A dummy radar dish hangs under the nose of an exhibition spacecraft on a thin tube, and this joint lets the host set the tube's tilt by hand and then keeps it there. Taking the pivot as datum, the fixed side is a 2 mm sheet tab with a 4.5 mm hole, whose near face lies 8 mm to one side of the tube's axis; the tube is 11 mm in diameter and its top end comes 18 mm below the pivot. Dish and tube weigh about 0.1 kg and turn the joint with 0.03 N·m; it is painted, used indoors, and needed once a year.

The joint has to bring a round tube to a flat tab that stands off its axis. Turned, that would be two pieces; printed in nylon powder it is one, and a single piece needs no tool.

The upper end is a tongue 14 mm wide and 11 mm thick. Its one face lies 8 mm off the axis, flat on the tab, and the other gives a screw head its seat. A 4.5 mm cross hole takes an M4 screw, which squeezes tongue and tab together. The top is rounded about the pivot, so its corners don't catch as it tilts.

Below, a 15 mm barrel holds the tube in an 11.2 mm bore, 22 mm deep, with 0.1 mm all round for glue and a wall of 1.9 mm. The bore stops 18 mm under the pivot, which sets the tube's height without measuring.

The part in CadQuery (millimetres):

```python
"""Dish knuckle."""

import cadquery as cq

CLEAR = {1.6: 2, 2: 2.4, 2.5: 2.9, 3: 3.4, 4: 4.5, 5: 5.5, 6: 6.6}  # ISO 273 medium; M1.6 coarse
GLUE_GAP = 0.1
DISH_TAB_Y = 8
DISH_MAST_D = 11
DISH_MAST_TOP = 18

knuckle = (
    cq.Workplane("XZ")
    .polyline([(0, -10), (6, -10), (7.5, -14), (7.5, -40 + 0.6), (7.5 - 0.6, -40), (0, -40)])
    .close()
    .revolve(360, (0, 0, 0), (0, 1, 0))
)
tab = (
    cq.Workplane("XZ", origin=(0, DISH_TAB_Y, 0))
    .polyline([(-7, -18), (7, -18), (7, 7), (-7, 7)])
    .close()
    .extrude(DISH_TAB_Y + 3)
    .edges("|Y and >Z")
    .fillet(6.5)
)
screw_hole = cq.Workplane("XZ", origin=(0, DISH_TAB_Y, 0)).circle(CLEAR[4] / 2).extrude(2 * DISH_TAB_Y)
mast_hole = (
    cq.Workplane("XY", origin=(0, 0, -DISH_MAST_TOP))
    .circle(DISH_MAST_D / 2 + GLUE_GAP)
    .extrude(-30)
)

result = knuckle.union(tab).cut(screw_hole).cut(mast_hole)
```
